Please do the fixed contact of an outdoor disconnector. Two copper blades come down over it from above and grip it from both sides.

Heights count from the underside of its foot, a copper plate 50 mm square and 6 mm thick, with a 6 mm terminal pad lying on it. The pad's slot round the contact is 11 mm wide. Closed, the blades are 10 mm apart, lie level, and cover the heights from 21 to 61 mm over a length of 40 mm. A cover's rib crosses at 61 mm. Out of the contact, the blades spring together to 9.5 mm. They press with about 195 N. The contact carries 630 A, and 20 kA for 4 s, and has to last 2,000 closings. Three per unit, so 1,800 a year.

The contact is a plain upright of copper ETP, 10 mm thick to match the blades, 40 mm wide and 58 mm high, which stays under the rib.

The blades arrive only 9.5 mm apart and must be spread. Over the top 8 mm both faces are therefore bevelled, down to 6 mm thick, which leaves 1.75 mm of lead on each side. Below the bevel the blades still lie on a flat 40 × 29 mm.

The section of 400 mm² carries 1.6 A/mm². At 20 kA for 4 s it warms by about 60 K, if no heat leaves it.

Since the profile is the same over the whole width, bars with the bevels already on them are sawn to 40 mm lengths. Each piece is silver-brazed into a slot in the foot, which makes a joint that can't loosen in the weather, and is then silvered.

CAD program (FreeCAD, mm):

```python
"""Jaw."""

import FreeCAD as App
import Part
from FreeCAD import Vector

JAW_T = 10
JAW_W = 40
JAW_H = 58

JAW_FLANK = [(JAW_T / 2, 0), (JAW_T / 2, JAW_H - 8), (JAW_T / 2 - 2, JAW_H)]  # its bevels lead the blades on
JAW_SECTION = [*JAW_FLANK, *[(-y, z) for y, z in JAW_FLANK[::-1]]]

points = [Vector(-JAW_W / 2, y, z) for y, z in JAW_SECTION]
section = Part.Face(Part.makePolygon(points + points[:1]))
jaw = section.extrude(Vector(JAW_W, 0, 0))

result = jaw
Part.show(result)
```
